A swinging pawl limits how far a robot's turret can turn. It needs a pivot, sticking out of a cast iron post on the base.

Measured outward from the post's machined face:
- into the post goes a reamed hole, 24 mm across and 46 mm deep;
- the pawl is 20 mm thick with a reamed 25 mm bore, and wants about 0.5 mm of play on each side;
- the wall of a sheet-metal box stands at 25.5 mm. It is fitted after the pivot.

When the turret drives into the stop at peak torque, the pawl presses on the pivot with up to 40 kN, square to its axis and at the middle of the pawl's thickness. Otherwise it only swings through 60°, now and then, in dust and without upkeep. 400 a year; nobody should have to reach behind the post to fit it.

This pin is a short cantilever. 40 kN acts 10.5 mm from the post: 0.5 mm of play and half the pawl. That is 420 N m, and at the 24 mm root it gives about 308 MPa. Mild steel would yield, so the pin is turned from 42CrMo4 and blackened.

It is pressed in from the front, which needs no access from behind. The shank is 24.04 mm, 0.04 over its hole, and 44 mm long, so it stops 2 mm short of the bottom.

The journal steps up to 24.92 mm, which leaves 0.08 mm in the pawl's bore. It is 21 mm long for the 20 mm pawl, which gives the play asked for.

A head 34 mm across keeps the pawl on. It is only 3 mm thick, because the pin must end before the box at 25.5 mm. It ends at 24 mm. Should the pin ever creep, the box's wall stops it after 1.5 mm.

The part in OpenSCAD (millimetres):

```openscad
// Pawl pin.

$fn = 96;

PAWL_T = 20; PAWL_PLAY = 0.5;  // the turret's dog throws the pawl over, so that the turret has a whole turn
POST_BORE_D = 24;
PAWL_BORE_D = 25;
PAWL_JOURNAL = PAWL_T + 2 * PAWL_PLAY;

POST_L = 44;
POST_CHAMFER = 1;
HEAD_D = 34;
HEAD_T = 3;
HEAD_CHAMFER = 0.5;

post_r = (POST_BORE_D + 0.04) / 2;
journal_r = (PAWL_BORE_D - 0.08) / 2;
head_r = HEAD_D / 2;
top = PAWL_JOURNAL + HEAD_T;

rotate_extrude()
    polygon([
        [0, -POST_L],
        [post_r - POST_CHAMFER, -POST_L],
        [post_r, -POST_L + POST_CHAMFER],
        [post_r, 0],
        [journal_r, 0],
        [journal_r, PAWL_JOURNAL],
        [head_r, PAWL_JOURNAL],
        [head_r, top - HEAD_CHAMFER],
        [head_r - HEAD_CHAMFER, top],
        [0, top]
    ]);
```
